An outdoor laser turret needs a plate that shows its ratings and laser class for as long as it stands in sun and rain. It goes on a flat pad, 130 mm wide and about 40 mm high, on the turret's rear cover, where two blind M3 threads lie 62 mm apart on a level line 20 mm above the pad's lower edge; the threads are 6.5 mm deep. It carries no load, and 300 are needed a year.

Nothing loads this plate, so legibility and weather decide it. I cut it flat from 1.5 mm 5052, thick enough to stay flat between two screws, tumble it to take off the sharp edge, and anodise it black. The dark layer resists weather and can be laser-marked with each unit's data.

At 82 x 28 mm it leaves a margin all round on the pad, and there are 10 mm of plate beyond each screw's centre. The corners are rounded at 7 mm so that they do not catch a cloth or a sleeve. Two 3.4 mm holes give the M3 screws a little play over the cast cover's threads. An M3 x 6 screw then reaches 4.5 mm into the cover, short of the hole's end.

The part in build123d (millimetres):

```python
"""Rating plate."""

from build123d import *

CLEAR = {3: 3.4, 4: 4.5, 5: 5.5, 8: 9}
ACCESS = (82, 28)
ACCESS_SCREWS = 62
ACCESS_T = 1.5


def rating_plate_outline():
    with BuildSketch() as plate:
        RectangleRounded(*ACCESS, 7)
        with GridLocations(ACCESS_SCREWS, 1, 2, 1):
            Circle(CLEAR[3] / 2, mode=Mode.SUBTRACT)
    return plate.sketch


outline = rating_plate_outline()
t = ACCESS_T

with BuildPart() as plate:
    extrude(outline, amount=t, dir=(0, 0, 1))

result = plate.part
```
